- Lines a hole in a steel shelf, so that a glass condenser can be put aside in it with its hoses on.
- Shelf: 2 mm thick plus 0.07 mm of paint on each face, hole 51 mm. The ring is pushed in from above by hand, without tools, and must stay in when the glass is lifted.
- Condenser: a ground cone, 45 mm at its upper, wide end, narrowing 1 in 10 over 40 mm. Just above it the glass swells to 48 mm across.
- The ground face must not jam or carry the weight.
- Load: 15 N, straight down.
- Room: a wall 37 mm behind the hole's axis; the next hole is 120 mm away.
- Drips of hexane, acetone and ethanol; glass up to 80 °C.
- Six to a unit, 1,800 a year.

The weight must go through the swelling and not through the ground cone, which would wedge in any matching hole. The mouth is therefore a short funnel, 53 mm wide at the top, whose lower edge catches the glass at the foot of the swelling. Beneath it the bore follows the cone's taper with about 0.2 mm of air all round.

Polypropylene is softer than the glass and bears occasional drips of these solvents. The ring is injection moulded. The mould's halves open sideways, which frees the bead outside, and a core leaves upward through the widening bore.

The body is 50.5 mm across and the bead 51.8 mm. To pass the 51 mm hole, the ring must lose 0.8 × 3.14 = 2.5 mm of its girth. A slit of about 4 mm lets it close that far under finger pressure; a whole ring would have to be forced.

The bead catches 2.4 mm below the flange, which leaves 0.26 mm of play on the painted sheet.

The part in CadQuery (millimetres):

```python
"""Parking ring."""

import cadquery as cq

RAIL_T = 2
RING_HOLE = 51
RING_D, RING_FLANGE, RING_DROP, RING_BEAD = 60, 3.5, 11, 0.4
RING_PLAY, RING_MOUTH, RING_FUNNEL, RING_SLIT = 0.3, 53, 2, 4  # slit, so that it snaps in by hand
NS45 = (22.5, 20.5, 40)

RING_BORE = [
    (NS45[0] + RING_PLAY - (RING_DROP + RING_FLANGE - RING_FUNNEL) / 20, -RING_DROP),
    (NS45[0] + RING_PLAY, RING_FLANGE - RING_FUNNEL),
    (RING_MOUTH / 2, RING_FLANGE),
]

r, bead, under = RING_HOLE / 2 - 0.25, RING_HOLE / 2 + RING_BEAD, -RAIL_T - 0.4

ring = (
    cq.Workplane("XZ")
    .polyline([
        RING_BORE[0],
        (r - 1, 0.3 - RING_DROP),
        (bead, under - 1),
        (bead, under),
        (r, under + 0.05),
        (r, 0),
        (RING_D / 2, 0.2),
        (RING_D / 2, RING_FLANGE - 0.5),
        RING_BORE[2],
        RING_BORE[1],
    ])
    .close()
    .revolve(360, (0, 0), (0, 1))
    .edges(cq.selectors.NearestToPointSelector((0, 0, RING_FLANGE - 0.5)))
    .fillet(0.8)
)

slit = (
    cq.Workplane("XY")
    .polyline([
        (-RING_SLIT / 2 + 0.5, 0),
        (RING_SLIT / 2 - 0.5, 0),
        (RING_SLIT / 2 + 0.8, RING_D),
        (-RING_SLIT / 2 - 0.8, RING_D),
    ])
    .close()
    .extrude(RING_DROP, both=True)
)

result = ring.cut(slit)
```
